- Main shell of a 1.35 kg drone battery that slides into a bay by hand; two per aircraft, 40,000 a year. A shallow lid closes one long side.
- Datum: middle of the front face's lower edge, x forward, z up.
- Contents: cells 152 × 49 × 71 mm; a 1.6 mm board, 50 × 73, across the front with its back at x = −11; on it a plug 26 × 14 mm, centred at z = 39.
- The bay is 54.6 mm wide and 80 high. Grooves in both its walls, 3.4 mm high and at least 2 deep, guide the battery from z = 8 up.
- In front, a foam gasket of 34 × 22 mm round the plug, 2.5 mm thick and squeezed to 1.7, presses on the battery.
- Behind, a lever bears on the face x = −175, below z = 17. Above that the battery may project. The lever stands between the two batteries and reaches 11 mm in from the flank: on one battery this shell's flank, on the other the lid's.
- A finger must pull it out with 30 N.
- A 14 × 30 mm charge panel faces rearward.
- −20 to 50 °C, rain, 4 g landings. The housing must not feed a cell fire.

Fire and knocks decide the material: flame-retardant polycarbonate, moulded with 1.6 mm walls. That leaves 50.8 mm inside a 54 mm width for the 49 mm cells.

The seam lies 10 mm from one flank, not in the middle. The plug's opening and the flat land round it, 33 mm wide, then fall wholly within this shell, so the gasket seals on one piece. Cells and board also drop into one deep tray. Pairs of ribs hold the board's edges with 0.1 mm of play at their roots, which draft opens to 0.7 mm at their tips.

A rail 3 mm high and 1.8 mm proud runs along the flank. Its 15° nose finds the groove.

Below z = 30 the rear face starts at x = −175 at the seam, but draft brings it 0.5 mm forward near the flank, where the lever bears on one battery of the two. On that face alone the battery would sit 0.5 mm too far back, and its gasket would be squeezed by 0.3 mm instead of 0.8. So the lever gets a level land at x = −175, from z = 5.5 to 17. It runs from 0.5 mm beside the seam to 2.5 mm short of the flank, and has no draft, so a slide forms it.

Above z = 30 the face bulges back to −193 and gives the charge panel its seat. A small lip hangs under the bulge and closes a pocket 8 mm high, for the fingers to hook. A fingertip is some 12 to 14 mm thick. With a bulge to −185 the pocket would be only 7.3 to 8.4 mm from front to back, and give no proper hold for 30 N; here it is 15.3 to 16.4 mm. Bulge and lip run on across the lid, whose designer is asked to move both 8 mm back to match.

The part in CadQuery (millimetres):

```python
"""Battery case."""

import math
import cadquery as cq


def tan(degrees):
    return math.tan(math.radians(degrees))


BOARD_T = 1.6
RAIL_Z = 9
RAIL_H = 3
RAIL_OUT = 1.8
PACK_L, PACK_W, PACK_H, PACK_SEAM, PACK_WALL = 175, 54, 78, 17, 1.6
PACK_PROFILE = [(0, 0, 5), (0, PACK_H, 5), (-187, PACK_H, 5), (-193, 70, 6), (-193, 30, 3), (-PACK_L, 30, 2), (-PACK_L, 0, 5)]
FINGER_LIP, LEAD_IN = (2.4, 12, 0.9, (-191.5, 28)), 15  # the lip closes a pocket 8 high and 15 from front to back under the bulge; the rail's nose has ramps of this angle
PACK_BOARD_X = -11
CONTACTS = (26, 14)
CONTACTS_Z = 39
INDICATOR, INDICATOR_Z, INDICATOR_X = (14, 30), 50, -192.2


def oblong(length, width, radius=0, at=(0, 0)):
    """The corners of a rounded rectangle."""
    return [(at[0] + u * length / 2, at[1] + v * width / 2, radius) for u, v in ((1, -1), (1, 1), (-1, 1), (-1, -1))]


def sketch(corners, height, inset=0):
    """A wire through counterclockwise corners (x, z, radius), at a height along -y. inset moves every edge inward."""
    points = [cq.Vector(x, z, 0) for x, z, _ in corners]
    wire = cq.Workplane("XZ").workplane(offset=height)
    for k, (_, _, radius) in enumerate(corners):
        come = (points[k] - points[k - 1]).normalized()
        go = (points[(k + 1) % len(points)] - points[k]).normalized()
        bend = math.atan2(come.cross(go).z, come.dot(go))
        left = cq.Vector(0, 0, 1).cross(come + go).normalized()
        tip = points[k] + left * (inset / math.cos(bend / 2))
        if radius:
            radius = max(radius - math.copysign(inset, bend), min(radius, 0.5))
        run = radius * abs(math.tan(bend / 2))
        start = tip - come * run
        wire = wire.lineTo(start.x, start.y) if k else wire.moveTo(start.x, start.y)
        if radius:
            middle = tip + left * math.copysign(radius / math.cos(bend / 2) - radius, bend)
            end = tip + go * run
            wire = wire.threePointArc((middle.x, middle.y), (end.x, end.y))
    return wire.close().val()


def layers(corners, levels):
    """Lofts an outline through levels (height, inset): walls with draft, steps and bevels."""
    return cq.Solid.makeLoft([sketch(corners, height, inset) for height, inset in levels], True)


def drafted(corners, start, end, draft):
    """An outline that narrows from start to end."""
    return layers(corners, [(start, 0), (end, abs(end - start) * tan(draft))])


def rail_outline(short):
    """A battery's rail, with its nose drawn back by so much."""
    low, nose, bevel = RAIL_Z - 1, -6 - short, 1.1
    return [
        (6 - PACK_L, low, 1.4),
        (nose - bevel / tan(LEAD_IN), low, 0),
        (nose, low + bevel, 0),
        (nose, low + RAIL_H - bevel, 0),
        (nose - bevel / tan(LEAD_IN), low + RAIL_H, 0),
        (6 - PACK_L, low + RAIL_H, 1.4),
    ]


# the shell, from the seam to its flank, with the finger lip, the rail and sunk bands
flank = -PACK_W / 2
lean = (PACK_SEAM - flank - 2) * tan(0.75)
case = (
    cq.Workplane(obj=layers(PACK_PROFILE, [(PACK_SEAM, 0), (flank + 2, lean), (flank, lean + 2)]))
    .union(drafted(oblong(*FINGER_LIP), PACK_SEAM, flank + 3, 0.75))
    .cut(layers(PACK_PROFILE, [(PACK_SEAM, PACK_WALL), (flank + 2.6, lean + PACK_WALL), (flank + PACK_WALL, lean + PACK_WALL + 1)]))
)
rail = cq.Solid.makeLoft([sketch(rail_outline(out / tan(LEAD_IN)), flank - out) for out in (0, RAIL_OUT)], True)
case = case.union(rail)
for z in (34, 46, 58):
    case = case.cut(drafted(oblong(PACK_L - 24, 5, 2.4, (-PACK_L / 2 - 6, z)), flank, flank + 0.4, 30))

# guides for the board
for x in (PACK_BOARD_X - 0.85, PACK_BOARD_X + BOARD_T + 0.85):
    for z in (2.85, PACK_H - 2.85):
        guide = cq.Workplane("XZ", origin=(x, PACK_W / 2 - 1.5, z)).rect(1.6, 3.1).extrude(PACK_W / 2 + 2.5, taper=0.55)
        case = case.union(guide)

# a level land for the gasket
land = (
    cq.Workplane("YZ", origin=(-1, 0, CONTACTS_Z))
    .rect(CONTACTS[0] + 7, CONTACTS[1] + 8)
    .extrude(1)
    .edges("|X")
    .fillet(4)
)
# and one for the lever, without draft: a slide forms it
lever_land = cq.Workplane("YZ", origin=(-PACK_L, 4, 11.25)).rect(41, 11.5).extrude(1)
case = case.union(land).union(lever_land)

contacts = (
    cq.Workplane("YZ", origin=(-3, 0, CONTACTS_Z))
    .rect(CONTACTS[0] + 0.6, CONTACTS[1] + 0.6)
    .extrude(4)
    .edges("|X")
    .fillet(2)
)
indicator = (
    cq.Workplane("YZ", origin=(INDICATOR_X - 2, 0, INDICATOR_Z))
    .rect(INDICATOR[0] + 0.3, INDICATOR[1] + 0.3)
    .extrude(2)
    .edges("|X")
    .fillet(3)
)
indicator_hole = cq.Workplane("YZ", origin=(INDICATOR_X, 0, INDICATOR_Z)).circle(5 / 2).extrude(3)
case = case.cut(contacts).cut(indicator).cut(indicator_hole)

result = case
```
